Brackets that fail a sorting lane drop into a side pocket of the feeder's pan. Vibration drives them clockwise to the pocket's far end, which this part closes. There they must move inward to the pan and not pile up.

Positions are from the bowl's axis, angles negative clockwise, heights above the bench:
- The pocket's curved outer wall ends at radius 320 mm, -164°. The pocket floor's underside there is at 280.8 mm.
- The inner end meets the pan floor at radius 271 mm, anywhere from -160° to -175°. The underside there is at 275 mm. Both floors are cut to suit.
- The sorting lane passes over the inner end, its lowest edge at 305.8 mm, and must not be touched.
- Brackets: 40 × 17 × 14 mm, steel on steel, friction about 0.3.
- Quantity: 120 a year.

Set radially, the plate would stop the brackets dead. I put its inner end at -170°, farther along the feed than the outer one, so it stands 29° from radial. Since tan 29° = 0.55 is well above the friction of 0.3, brackets pushed clockwise slide along it into the pan. That makes it 58 mm long.

The top is level at 298 mm, 7.8 below the lane. At the inner end that is 21 mm above the pan floor, so higher than a bracket on its side (17 mm). At the outer end the pocket's floor has risen to 282.7 mm, which leaves 15.3 mm: a bracket on its side stands 1.7 mm proud there, but the plate still stops it, as it reaches well past the bracket's middle at 8.5 mm. The lower edge rises 5.8 mm toward the outer end to follow the pocket's floor.

It is a flat blank, laser cut from 1.9 mm stainless 304 and tumbled, ready to weld to the sheets round it. It has two 4 mm holes.

CAD program (build123d, mm):

```python
"""Pocket back. Stands askew, so that the rejects slide along it into the pan.

Drawn lying flat: x runs outward from the inner end, y up from the pan floor's underside (275 above the bench), z through the sheet, away from the pocket.
"""

import math
from build123d import *

SHEET = 1.9
PAN_R = 280
PAN_Z = 275
PAN_IN, PAN_FLOOR_Z = PAN_R - SHEET, PAN_Z + SHEET
POCKET_ANGLES = (-128, -164)
POCKET_RADII = (311, 316, 320)
POCKET_FOLD = ((PAN_IN, POCKET_ANGLES[0]), (271, -170))
POCKET_SLOPE = 6
POCKET_BACK_TOP, POCKET_BACK_HOLE_D, POCKET_BACK_HOLES = 298, 4, ((35, 294), (43, 287))  # from its inner end, and height


def polar(r, angle, centre=(0, 0)):
    return (centre[0] + r * math.cos(math.radians(angle)), centre[1] + r * math.sin(math.radians(angle)))


def bearing(point, centre=(0, 0)):
    return math.degrees(math.atan2(point[1] - centre[1], point[0] - centre[0]))


def sloping(angle, r, z, slope=0):
    """A place whose x points outward and falls by the slope."""
    return Rot(0, 0, angle) * Pos(r, 0, z) * Rot(0, slope, 0)


POCKET_EDGE = list(zip(POCKET_RADII, (POCKET_ANGLES[0], sum(POCKET_ANGLES) / 2, POCKET_ANGLES[1])))
POCKET_PLACE = Pos(polar(*POCKET_FOLD[0])) * sloping(bearing(polar(*POCKET_FOLD[1]), polar(*POCKET_FOLD[0])) + 90, 0, PAN_FLOOR_Z, -POCKET_SLOPE)
POCKET_BACK_L = math.dist(polar(*POCKET_EDGE[-1]), polar(*POCKET_FOLD[1]))


def outline(*points):
    """A polygon in the sketch at hand, whichever way round its corners are listed."""
    area = sum(a[0] * b[1] - b[0] * a[1] for a, b in zip(points, points[1:] + points[:1]))
    return Polygon(*(points if area > 0 else points[::-1]), align=None)


def in_pocket(r, angle, depth=0):
    """A point on the pocket's sloping floor, or at a depth in it."""
    return Plane(POCKET_PLACE).offset(-depth).intersect(Axis((*polar(r, angle), 0), (0, 0, 1)))


def pocket_sill(r, angle):
    """How far the pocket's underside lies above the pan's."""
    return in_pocket(r, angle, SHEET).Z - PAN_Z


top = POCKET_BACK_TOP - PAN_Z
with BuildPart() as plate:
    with BuildSketch():
        outline((0, 0), (POCKET_BACK_L, pocket_sill(*POCKET_EDGE[-1])), (POCKET_BACK_L, top), (0, top))
        with Locations(*[(x, z - PAN_Z) for x, z in POCKET_BACK_HOLES]):
            Circle(POCKET_BACK_HOLE_D / 2, mode=Mode.SUBTRACT)
    extrude(amount=SHEET)

result = plate.part
```
